- Closes the cell bay in the underside of a tabletop toy. Children open it with a screwdriver.
- Datum: the screw's axis, and the base's seat face, 9.5 mm above the table.
- Screw: 2.3 × 8, head 4.4 across and 1.9 high, its last 0.8 bevelled down to 2.9 across, driven from below into a boss that ends at the seat face. It must stay with the cover when undone.
- Cells: two AAA, up to 10.5 across, lying crosswise. Their axes are 6.5 above the seat, 15.2 and 26.8 ahead of the screw.
- Bay: its end walls' inner faces stand 25.25 to each side of the screw, and are 1.5 thick. Behind the cells a sill, 5.8 to 7 ahead of the screw, comes down to the seat, and the cover shuts on it.
- Front edge: a ledge 38.5 to 40 ahead of the screw, its top 0.5 below the seat, under two openings 6.6 wide, centred 12 to each side. The cover may slide 1.4 forward into place.
- Load: 23 g of cells, and a child's push.
- 100,000 a year.

One screw has to hold a cover that spans the whole bay, so the front edge hooks in and only the rear is screwed. Two tabs, 6 mm wide and 1.5 thick, slide 1.2 mm over the ledge. An ear at the rear takes the screw.

It is moulded in ABS, as a 54 mm wide plate 1.5 mm thick. Two cross ribs, 1.2 mm high, end 0.05 mm under the largest cell and keep it up in its bay.

The screw is kept by two hooks beside its head. Their barbs overlap the head by 0.35 mm on each side, so it snaps in once and doesn't fall out. The barbs sit 5.6 mm below the plate and meet the head on its bevel, 1.5 mm from its underside, which lets it back out by 4.1 mm. After that the turning screw pushes the ear off its boss. As the bevel slopes, a hard pull on the screw can still wedge the barbs apart, and then it doesn't stay with the cover as it must. The screw has to change: with a square-edged head, 4.4 mm across over its full 1.9 mm, the barbs catch a flat face that can't wedge them, and it backs out by 5.6 − 1.9 = 3.7 mm. The cover stays as drawn.

Barbs normally need a slide. Here a slot through the plate above them lets a blade of the mould's core form them, so the mould opens straight.

The model, in CadQuery:

```python
"""Battery cover, as it lies in the toy: z is up from the table, with the seat face at 9.5.

The screw's axis is at x = 10.75, y = 40, and the front edge lies toward -y.
"""

from math import radians, tan
import cadquery as cq

WALL = 1.5
RIB = 1.2
DRAFT = 1
PLAY = 0.15  # between the ribs and a cell CELL_D across
SCREW_HEAD_D = 4.4
CLEAR_D = 2.6
CELL_D = 10.3
CELL_YS, CELL_Z = (13.2, 24.8), 16
BAY_X = (-14.5, 36)
SADDLE_XS = (0, 21.5)
BAY_MID = sum(BAY_X) / 2
LID_Z, LID_Y, LID_W = (8, 9.5), (3, 33.5), 54
LID_SCREW = (BAY_MID, 40)
EAR_D = 10.6
TAB_XS, TAB_W, TAB_Y, TAB_Z = (BAY_MID - 12, BAY_MID + 12), 6, (0.3, 4.2), (9.1, 10.6)
HOOK_W, HOOK_L, HOOK_TIP, HOOK_CATCH = 2.2, 5.6, 1.2, 0.35  # two hooks on the cover keep its screw captive
HOOK_GAP = SCREW_HEAD_D + 0.3

lid_t = LID_Z[1] - LID_Z[0]
x, y = LID_SCREW
r = EAR_D / 2

ear = (
    cq.Workplane("XY", origin=(0, 0, LID_Z[0]))
    .moveTo(x - r, LID_Y[1] - 1)
    .lineTo(x + r, LID_Y[1] - 1)
    .lineTo(x + r, y)
    .threePointArc((x, y + r), (x - r, y))
    .close()
    .extrude(lid_t)
)
cover = (
    cq.Workplane("XY", origin=(BAY_MID, sum(LID_Y) / 2, LID_Z[0]))
    .rect(LID_W, LID_Y[1] - LID_Y[0])
    .extrude(lid_t)
    .edges("|Z")
    .fillet(1)
    .union(ear)
    .edges("|Z")
    .edges(cq.selectors.BoxSelector((x - EAR_D, LID_Y[1] - 0.1, 0), (x + EAR_D, LID_Y[1] + 0.1, 20)))
    .fillet(3)
)

tabs = (
    cq.Workplane("XY", origin=(0, 0, TAB_Z[0]))
    .pushPoints([(tab_x, sum(TAB_Y) / 2) for tab_x in TAB_XS])
    .rect(TAB_W, TAB_Y[1] - TAB_Y[0])
    .extrude(TAB_Z[1] - TAB_Z[0])
    .faces(">Z")
    .edges()
    .chamfer(0.3)
)
saddles = (
    cq.Workplane("XY", origin=(0, 0, LID_Z[1]))
    .pushPoints([(saddle_x, sum(CELL_YS) / 2) for saddle_x in SADDLE_XS])
    .rect(RIB, CELL_YS[1] - CELL_YS[0] + 2 * 4.5)
    .extrude(CELL_Z - CELL_D / 2 - PLAY - LID_Z[1], taper=DRAFT)
)
cover = cover.union(tabs).union(saddles)

# The screw's head snaps past the hooks once, and stays behind them; a window above the barbs lets the core form them
root, catch, tip = HOOK_GAP / 2 + 0.1, LID_Z[0] - HOOK_L, LID_Z[0] - HOOK_L - HOOK_TIP
hook = (
    cq.Workplane("XZ", origin=(x, y, 0))
    .polyline([
        (root, LID_Z[0]),
        (HOOK_GAP / 2, catch),
        (SCREW_HEAD_D / 2 - HOOK_CATCH, catch),
        (SCREW_HEAD_D / 2 - HOOK_CATCH, catch - 0.2),
        (HOOK_GAP / 2, tip),
        (root + RIB - 0.2, tip),
        (root + WALL, LID_Z[0]),
    ])
    .close()
    .extrude(HOOK_W, both=True)
)
hook_sides = (
    cq.Workplane("XY", origin=(x, y, LID_Z[0]))
    .rect(EAR_D, HOOK_W)
    .extrude(tip - LID_Z[0], taper=DRAFT)
)
hooks = hook.union(hook.rotate((x, y, 0), (x, y, 1), 180)).intersect(hook_sides)

flare = 2 * lid_t * tan(radians(DRAFT))  # the window is wider at the seat face
window = (
    cq.Workplane("XY", origin=(x, y, LID_Z[1]))
    .rect(2 * root + flare, HOOK_W + flare)
    .extrude(-lid_t, taper=DRAFT)
)
screw_hole = cq.Workplane("XY", origin=(x, y, LID_Z[0])).circle(CLEAR_D / 2).extrude(lid_t)

result = cover.union(hooks).cut(window).cut(screw_hole)
```
